Each detachable wing of a drone is held by an 8 mm stud that comes through a plywood wall into the fuselage, where a steel plate 2 mm thick and 16 wide springs up into its groove. The plate's mid-plane is 4.3 mm from the wall; a finger pushes it down 2.5 mm to let go, against a spring 5 mm across and 12 long that carries its lower edge 9 mm below the stud's axis. Design the body that guides plate and spring, 300 a year, for a 70 N pull on the stud away from the fuselage; it is held by M3 screws 14 mm above and 27 mm below the axis, in nuts whose 4.2 mm barrels stand 1 mm out of the wall, through steel sleeves 4.5 mm across and 8 long. The plate reaches 26 mm above the axis, and a slot in it lets it slide past the upper sleeve.

The plate must never jam, so the guide has play and the screws may not squeeze it. The body is 9 mm deep, exactly a sleeve plus the 1 mm of nut barrel, and the clamping force runs through that steel.

The slot is 2.6 by 16.6 mm, which leaves 0.3 mm on each side of the plate. It ends 12.5 mm below the axis, 1 mm past the plate's lowest position. Below it a 5.6 mm bore holds the spring.

A pull on the wing presses the plate against the 3 mm wall on the plywood's side. The plywood backs that wall, so 70 N only squeezes it.

A deep narrow slot running into a blind bore, with three cross holes, is awkward to mill. Sintered nylon makes it in one piece, slides well on steel and needs no tool for 300 a year. Loose powder leaves through the open top and the cross holes.

CAD program (CadQuery, mm):

```python
"""Latch housing. y and z are measured from the stud's axis, x from the fuselage's middle; the plywood's face is at x = 64. Its screws clamp through steel sleeves, so that they can't pinch the plate."""

import cadquery as cq

CHEEK_X = 64
STUD_D = 8
LATCH_X, LATCH_THICK, LATCH_WIDE, LATCH_TRAVEL = 58.7, 2, 16, 2.5
LATCH_SCREWS, LATCH_DEEP, LATCH_SLEEVE, SPRING_TOP = (14, -27), 9, (4.5, 3.2, 8), -9
SPRING_D = 5
SPRING_FITTED = 12

middle, (top, low) = LATCH_X + LATCH_THICK / 2, LATCH_SCREWS
slot_bottom = SPRING_TOP - LATCH_TRAVEL - 1
spring_bottom = SPRING_TOP - SPRING_FITTED

housing = (
    cq.Workplane("YZ", origin=(CHEEK_X, 0, (top + low) / 2))
    .rect(LATCH_WIDE + 5, top - low + 12)
    .extrude(-LATCH_DEEP)
    .edges("|X")
    .fillet(3)
)

slot = cq.Workplane("XY", origin=(middle, 0, slot_bottom)).box(
    LATCH_THICK + 0.6, LATCH_WIDE + 0.6, 30 - slot_bottom, centered=(True, True, False)
)
spring = (
    cq.Workplane("XY", origin=(middle, 0, spring_bottom))
    .circle((SPRING_D + 0.6) / 2)
    .extrude(30 - spring_bottom)
)
stud = cq.Workplane("YZ", origin=(40, 0, 0)).circle((STUD_D + 0.6) / 2).extrude(30)
screws = (
    cq.Workplane("YZ", origin=(40, 0, 0))
    .pushPoints([(0, z) for z in LATCH_SCREWS])
    .circle((LATCH_SLEEVE[0] + 0.2) / 2)
    .extrude(30)
)

result = housing.cut(slot).cut(spring).cut(stud).cut(screws)
```
